Everything in a 40 kg benchtop instrument bolts to this floor plate (200 a year), which also admits cooling air from below through 12,000 mm² of openings, measured before their mesh, but none under the pumps or the mains supply. It is the floor of the fire enclosure. In x from the midline and y rearward: 12 mm clamp posts, held by M6 from below, at (±120,−182/−78) pull up 480 N each; carrier supports at x ±50.5 push down 965 N each (M5 y −157/−103, dowels −142/−118); rail beams x ±80 (M5 −200/−85/30, dowels −170/0); sprung heat sink on 4 mm shoulder screws (±36,−180/−80), its inner screws serviced from below at (±27.6,−145/−115); feet M6 (±124,−230/240); M4 for cover (±137,−75/150), duct (±55.5,−20/100/240), motor (105.7±14,103±37), pumps (103±29,208±44) and (−87±16,208±39), filter (128,14±20); M3 for valve (−101,100±15) and sensor (−74,80±15), and 46 mm each way from the middle of every air opening, along its length, for the framed wire mesh under it. Side walls meet its edges at x ±144, with M4 at y −215/−120/−20/80/200, and the left one carries the supply at y 30 to 245; a front screen meets y −255, with M4 at x ±40.

The clamp sets the thickness. Each side bends the plate with 965 N × 69.5 mm = 67 N m. If only the 104 mm between the posts carries it, less 19 mm of holes, 8 mm of 6061-T6 sees about 75 MPa, against a yield near 240. An M4 thread in the edge also keeps 2 mm of metal above and below.

The outline is 288 × 523 mm. Five 32 × 80 mm openings give 12,700 mm²: one across the front and four between the rail beams and the side walls, all ahead of the pumps and the supply. Mesh of 0.5 mm wire at 2 mm pitch leaves 7,200 mm² of this free. The 28 mm left at each rear post sees 48 MPa.

A laser cuts outline and openings; the mill then makes the holes in two set-ups, and a jig guides those in the edges. The posts stand in 12 mm seats, 2 mm deep, cut in the same set-up as the reamed dowel holes, so clamp, supports and rails agree. The sink's springs sit in 8 mm pockets, and 9 mm holes let the inner screws and their springs out downward. It is anodised.

The model, in CadQuery:

```python
"""Base plate."""

import math
import cadquery as cq

FRAME_X = 144
FRAME_FRONT = -255
FEET = [(x, y) for x in (-124, 124) for y in (-230, 240)]
SHELL_SCREWS = [(x, y) for x in (-137, 137) for y in (-75, 150)]
DECK_T, BASE_REAR = 8, 268
CHUCK_Y = -130  # the clamp posts, carrier supports and heat sink are centred here
DOWEL_D = 4
DOWEL_FIT = 0.02
FRAME_SCREWS = (-215, -120, -20, 80, 200)  # into the base plate's edges
INTAKE, INTAKES = (32, 80), [(0, -222, 90), *((x, y, 0) for x in (-106, 106) for y in (CHUCK_Y, -22))]  # size; middle and turn; 12700 mm2 in all
INTAKE_SCREW = 46
BULKHEAD_BASE_SCREW = 40
SINK_SCREWS = [(x, y) for x in (-36, 36) for y in (-50, 50)]
SINK_SPRING_SEAT = (8, 5.5)
STACK_SCREWS = [(x, y) for x in (-27.6, 27.6) for y in (-15, 15)]
STACK_ACCESS = 9  # holes in the base plate, through which these screws and their springs come out
SUPPORT_X = 50.5
SUPPORT_SCREW = 27
SUPPORT_DOWEL = 12
DUCT_W = 88
DUCT_SCREWS = (-20, 100, 240)
DUCT_SCREW_X = DUCT_W / 2 + 11.5
RAIL_X = 80
BEAM_SCREWS, BEAM_DOWELS = (-200, -85, 30), (-170, 0)
GUIDE_HOLE = 4.3
BLADE_X = 99
BELT_PITCH = 2
BELT_BACK = 0.376
PULLEY_TEETH = 20
PULLEY_R = PULLEY_TEETH * BELT_PITCH / (2 * math.pi)
BELT_X = BLADE_X + BELT_BACK + PULLEY_R
TRAY_MOTOR_Y = 103
MOTOR_FOOT = (14, 37)
POSTS = [(x, y) for x in (-120, 120) for y in (-52, 52)]
POST_D = 12
POST_SEAT = 2
COMPRESSOR = ((103, 208), (74, 104), (29, 44), 44, 66)  # place, foot plate, its holes, motor diameter and height
VACUUM_PUMP = ((-87, 208), (46, 92), (16, 39), 32, 56)
TRAP_AT = (128, 14)
TRAP_SCREW = 20
RELEASE_AT, VACUUM_SENSOR_AT, IN_LINE_SCREW = (-101, 100), (-74, 80), 15
PITCH = {2: 0.4, 3: 0.5, 4: 0.7, 5: 0.8, 6: 1, 8: 1}  # M8 is fine
CLEAR = {2: 2.4, 3: 3.4, 4: 4.5, 5: 5.5, 6: 6.6}
FRONT = (0, -1, 0)


def grid(width, length):
    return [(x * width / 2, y * length / 2) for x in (-1, 1) for y in (-1, 1)]


def pump_feet(pump):
    return [(x + pump[0][0], y + pump[0][1]) for x, y in grid(2 * pump[2][0], 2 * pump[2][1])]


SUPPORT_HOLES = [(s * SUPPORT_X, CHUCK_Y + y) for s in (-1, 1) for y in (-SUPPORT_SCREW, SUPPORT_SCREW)]
SUPPORT_PINS = [(s * SUPPORT_X, CHUCK_Y + y) for s in (-1, 1) for y in (-SUPPORT_DOWEL, SUPPORT_DOWEL)]
BEAM_HOLES, BEAM_PINS = ([(s * RAIL_X, y) for s in (-1, 1) for y in row] for row in (BEAM_SCREWS, BEAM_DOWELS))
DUCT_HOLES = [(s * DUCT_SCREW_X, y) for s in (-1, 1) for y in DUCT_SCREWS]
MOTOR_FEET = [(BELT_X + x, TRAY_MOTOR_Y + y) for x, y in grid(2 * MOTOR_FOOT[0], 2 * MOTOR_FOOT[1])]
INTAKE_PLACES = [cq.Location((x, y, 0), (0, 0, 1), turn) for x, y, turn in INTAKES]
INTAKE_HOLES = [(place * cq.Location((0, s * INTAKE_SCREW, 0))).toTuple()[0][:2] for place in INTAKE_PLACES for s in (-1, 1)]
TRAP_HOLES = [(TRAP_AT[0], TRAP_AT[1] + s * TRAP_SCREW) for s in (-1, 1)]
IN_LINE_HOLES = [(x, y + s * IN_LINE_SCREW) for x, y in (RELEASE_AT, VACUUM_SENSOR_AT) for s in (-1, 1)]


def tapped(body, plane, points, size, depth):
    """A blind thread, drilled three pitches deeper."""
    return (
        body.copyWorkplane(cq.Workplane(plane))
        .pushPoints(points)
        .cboreHole(size - PITCH[size], size, depth, depth + 3 * PITCH[size])
    )


base = (
    cq.Workplane("XY", origin=(0, (FRAME_FRONT + BASE_REAR) / 2, 0))
    .rect(2 * FRAME_X, BASE_REAR - FRAME_FRONT)
    .extrude(DECK_T)
)
intake = cq.Workplane("XY").box(*INTAKE, DECK_T, centered=(True, True, False)).val()
for place in INTAKE_PLACES:
    base = base.cut(intake.moved(place))
base = base.edges("|Z").fillet(4)

top = cq.Workplane("XY", origin=(0, 0, DECK_T))
through = ((SUPPORT_HOLES + BEAM_HOLES, CLEAR[5]), (FEET, 6), (IN_LINE_HOLES + INTAKE_HOLES, 3),
           (SHELL_SCREWS + DUCT_HOLES + MOTOR_FEET + TRAP_HOLES + pump_feet(COMPRESSOR) + pump_feet(VACUUM_PUMP), 4))
for holes, d in through:
    base = base.copyWorkplane(top).pushPoints(holes).hole(d)

base = (
    base.copyWorkplane(cq.Workplane("XY", origin=(0, CHUCK_Y, DECK_T)))
    .pushPoints(SINK_SCREWS)
    .cboreHole(GUIDE_HOLE, *SINK_SPRING_SEAT)
    .pushPoints(STACK_SCREWS)
    .hole(STACK_ACCESS)
    .pushPoints(POSTS)
    .cboreHole(CLEAR[6], POST_D, POST_SEAT)
)
# lead-in of the post seats, the widest bores in the top face
base = base.faces(">Z").edges(cq.selectors.RadiusNthSelector(-1)).chamfer(0.5)

# reamed dowel holes with their lead-in
dowel_hole = DOWEL_D - DOWEL_FIT
base = (
    base.copyWorkplane(top)
    .pushPoints(SUPPORT_PINS + BEAM_PINS)
    .cskHole(dowel_hole, dowel_hole + 2 * 0.3, 90)
)

for s in (-1, 1):
    side = cq.Plane(origin=(s * FRAME_X, 0, DECK_T / 2), xDir=(0, 1, 0), normal=(s, 0, 0))
    base = tapped(base, side, [(y, 0) for y in FRAME_SCREWS], 4, 10)
front = cq.Plane(origin=(0, FRAME_FRONT, DECK_T / 2), xDir=(1, 0, 0), normal=FRONT)
base = tapped(base, front, [(s * BULKHEAD_BASE_SCREW, 0) for s in (-1, 1)], 4, 10)

result = base
```
